This cover protects a folded compass and, stood upright, holds its 0.4 mm sighting wire on the centre line in front of a clear view. From the case's axis and base, its hinge strap follows a 27 mm radius and takes two 2.5 mm rivets, 18.45 mm up and 7.5 degrees either side of centre. Opposite the hinge a lens arm 11.1 mm wide passes out, with its top 19.5 mm up, and the cover rests on it; at one side a spring tip 1.6 mm wide stands out to about 28 mm radius, up to 16.2 mm high. Two M1.6 screws, 44.2 mm apart, clamp the wire, and a finger may push 25 N on the open edge; the cover must be non-magnetic, and 50,000 are needed a year for outdoor use.

A shallow cup in these numbers is a drawing job: brass C260, 1.2 mm thick, 54 mm across, with a 9.3 mm skirt. The wall gives an M1.6 x 0.35 thread 3.4 pitches, which is short, so the screws also need lock nuts.

The view is a slot 6.5 mm wide and 31.7 mm long with its top edge rounded. Beyond each end, a 1.4 mm hole at 19.2 mm from centre leads the wire up to its screw at 22.1 mm.

The skirt is open for 12.5 mm where the arm leaves. A tab there is bent outward; it gives the finger a hold, and its underside, 19.5 mm up, rests on the arm. It has a V notch in its end. A notch in the skirt, 5 mm wide and 4 mm high, clears the spring tip. Holes are pierced after drawing, so that they keep their places.

The part in FreeCAD (millimetres):

```python
"""Lid."""

import math

import FreeCAD as App
import Part
from FreeCAD import Vector

WALL, CORNER = 1.2, 1.5  # drawn half-hard brass, and its inside radius
LID_R, SLOT_W, SLOT_L, SLOT_CORNER, SLOT_EDGE = 27, 6.5, 31.7, 0.6, 0.4
LID_Z, LID_TOP, SKIRT_GAP = 14.7, 24, 12.5  # heights, and the gap for the lens arm
CLICK_GAP = (5, 4)  # the skirt clears the click spring even if the lid is shut past the raised arm
TAB_R, TAB_BEND, NOTCH_Y, NOTCH_ANGLE = 4.1, 0.6, 29.6, 100
WIRE_HOLE_D = 1.4
WIRE_HOLE_Y = 19.2
SCREW_Y = 22.1
SCREW_D = 1.6
LID_STRAP_H = 7.5
RIVET_HOLE = 2.6
HINGE_RIVET_ANGLE = 7.5
LID_IN = LID_TOP - WALL
LID_STRAP_Z = LID_Z + LID_STRAP_H / 2
HINGE_RIVETS = [270 - HINGE_RIVET_ANGLE, 270 + HINGE_RIVET_ANGLE]

FLAT_R = LID_R - WALL - CORNER  # where the flat top meets the corner bend
BEND_Z = LID_IN - CORNER  # where the corner bend meets the skirt
TAB_X = LID_R + TAB_BEND  # where the tab's bend meets its flat
TAB_TOP = BEND_Z - TAB_BEND


def lines(*points):
    """Straight edges through (x, z) points."""
    return Part.makePolygon([Vector(x, 0, z) for x, z in points]).Edges


def bend(x, r, side):
    """A quarter arc about (x, BEND_Z): up and outward for side 1, down and inward for -1."""
    d = side * r
    m = d * math.sqrt(0.5)
    return Part.Arc(
        Vector(x, 0, BEND_Z + d), Vector(x + m, 0, BEND_Z + m), Vector(x + d, 0, BEND_Z)
    ).toShape()


def turned(edges):
    """The solid of revolution of a closed profile about Z."""
    return Part.Face(Part.Wire(edges)).revolve(Vector(0, 0, 0), Vector(0, 0, 1), 360)


flat = lines((FLAT_R, LID_TOP), (0, LID_TOP), (0, LID_IN), (FLAT_R, LID_IN))
inner_bend = bend(FLAT_R, CORNER, 1)
outer_bend = bend(FLAT_R, CORNER + WALL, 1)

# The tab: a drawn flange, trimmed to the outline
notch_x = TAB_R * math.sin(math.radians(NOTCH_ANGLE / 2))
notch_y = NOTCH_Y + TAB_R * math.cos(math.radians(NOTCH_ANGLE / 2))
notch = Part.Face(
    Part.makePolygon(
        [
            Vector(0, NOTCH_Y, 0),
            Vector(notch_x, notch_y, 0),
            Vector(-notch_x, notch_y, 0),
            Vector(0, NOTCH_Y, 0),
        ]
    )
).extrude(Vector(0, 0, LID_TOP))
sides = Part.makePolygon(
    [
        Vector(-TAB_R, LID_R, 0),
        Vector(-TAB_R, LID_R - TAB_R, 0),
        Vector(TAB_R, LID_R - TAB_R, 0),
        Vector(TAB_R, LID_R, 0),
    ]
)
tip = Part.Arc(Vector(TAB_R, LID_R, 0), Vector(0, LID_R + TAB_R, 0), Vector(-TAB_R, LID_R, 0)).toShape()
outline = Part.Face(Part.Wire(sides.Edges + [tip])).extrude(Vector(0, 0, LID_TOP)).cut(notch)
outline = outline.makeFillet(
    SLOT_CORNER,
    [e for e in outline.Edges if e.BoundBox.ZLength > LID_TOP / 2 and e.CenterOfMass.y > LID_R + 1],
)
tab = turned(
    flat
    + [inner_bend, bend(TAB_X, TAB_BEND + WALL, -1)]
    + lines(
        (TAB_X, TAB_TOP - WALL),
        (TAB_X + TAB_R, TAB_TOP - WALL),
        (TAB_X + TAB_R, TAB_TOP),
        (TAB_X, TAB_TOP),
    )
    + [bend(TAB_X, TAB_BEND, -1), outer_bend]
).common(outline)

# The lid: a drawn cup, with a gap in its skirt under the tab
lid = turned(
    flat
    + [inner_bend]
    + lines((LID_R - WALL, BEND_Z), (LID_R - WALL, LID_Z), (LID_R, LID_Z), (LID_R, BEND_Z))
    + [outer_bend]
)
lid = lid.cut(
    Part.makeBox(SKIRT_GAP, SKIRT_GAP, BEND_Z, Vector(-SKIRT_GAP / 2, LID_R - SKIRT_GAP / 2, 0))
)
lid = lid.fuse(tab).removeSplitter()

# The slot, and the holes for the wire and the screws
slot = Part.makeBox(SLOT_W, SLOT_L, WALL, Vector(-SLOT_W / 2, -SLOT_L / 2, LID_IN))
slot = slot.makeFillet(SLOT_CORNER, [e for e in slot.Edges if e.BoundBox.ZLength > WALL / 2])
lid = lid.cut(slot)
for y, d in ((WIRE_HOLE_Y, WIRE_HOLE_D), (SCREW_Y, SCREW_D)):
    for hole_y in (y, -y):
        lid = lid.cut(Part.makeCylinder(d / 2, WALL, Vector(0, hole_y, LID_IN)))
slot_rim = App.BoundBox(
    -SLOT_W / 2 - 0.5,
    -SLOT_L / 2 - 0.5,
    LID_TOP - 0.1,
    SLOT_W / 2 + 0.5,
    SLOT_L / 2 + 0.5,
    LID_TOP + 0.1,
)
lid = lid.makeFillet(SLOT_EDGE, [e for e in lid.Edges if slot_rim.isInside(e.BoundBox)])

lid = lid.cut(
    Part.makeBox(4 * WALL, *CLICK_GAP, Vector(-LID_R - 2 * WALL, -CLICK_GAP[0] / 2, LID_Z))
)
for angle in HINGE_RIVETS:
    rivet_hole = Part.makeCylinder(
        RIVET_HOLE / 2, 4 * WALL, Vector(LID_R - 2 * WALL, 0, LID_STRAP_Z), Vector(1, 0, 0)
    )
    rivet_hole.rotate(Vector(0, 0, 0), Vector(0, 0, 1), angle)
    lid = lid.cut(rivet_hole)

result = lid
Part.show(result)
```
